- Joins a boat's propeller shaft to a rubber sleeve, through which the motor drives it; 4,000 a year.
- Datum: this part's after face, on the shaft's axis; x forward.
- Shaft: 3.95 mm, ending at x 11.8. A flat from x 0 to 6 lies 1.53 mm from the axis.
- Sleeve: rubber hose, 10 mm outside and 6 mm bore, 16 mm long, starting at x 6.2. Its middle 4 mm must stay free to flex.
- Torque: 15 mN·m running and 25 at peak, both ways, at 7,000 rpm.
- A nylon washer, 4.3 × 12 mm, runs against the after face when the boat backs, with up to 6 N.
- A hex key reaches in from above through a 6 mm hole over x 3.
- Greasy and damp, inside the hull.

The hub must hold the shaft against torque and pull, yet come off for service. An M3 set screw on the shaft's flat does both, and it sits at x 3, under the access hole.

The collar is 11 mm across because the screw is 4 mm long: 1.53 + 4 = 5.53 mm from the axis, level with the surface, so nothing catches as it spins. Six millimetres of length leaves 1.5 mm of metal each side of the thread. The collar's flat after face runs on the washer.

The spigot is 6.5 mm across and stretches the hose's 6 mm bore. At peak torque the hose has to pass only 25 / 3.25 = 8 N at that surface, and a knurl helps it grip. The spigot is 6 mm long, which leaves the sleeve's middle free.

The 4 mm bore runs right through, so the shaft supports the spigot too. Free-cutting brass turns and taps quickly and doesn't rust.

The model, in CadQuery:

```python
"""Shaft hub. The brief's x is Z here, from the after face forward, and up is +Y. The spigot's knurl isn't modelled."""

import cadquery as cq

HUB_D = 11
HUB_COLLAR_L = 6
HUB_SPIGOT_D = 6.5
HUB_SPIGOT_L = 6
SHAFT_HUB_BORE = 4
bore = SHAFT_HUB_BORE

hub = (
    cq.Workplane("XY")
    .circle(HUB_D / 2)
    .extrude(HUB_COLLAR_L)
    .faces(">Z")
    .workplane()
    .circle(HUB_SPIGOT_D / 2)
    .extrude(HUB_SPIGOT_L)
    .faces("<Z or >Z")
    .edges()
    .chamfer(0.3)
    .faces(">Z")
    .workplane()
    .hole(bore)
)
radial_hole = (
    cq.Workplane("XZ", origin=(0, 0, HUB_COLLAR_L / 2))
    .circle(1.5)
    .extrude(-HUB_D)
)

result = hub.cut(radial_hole)
```
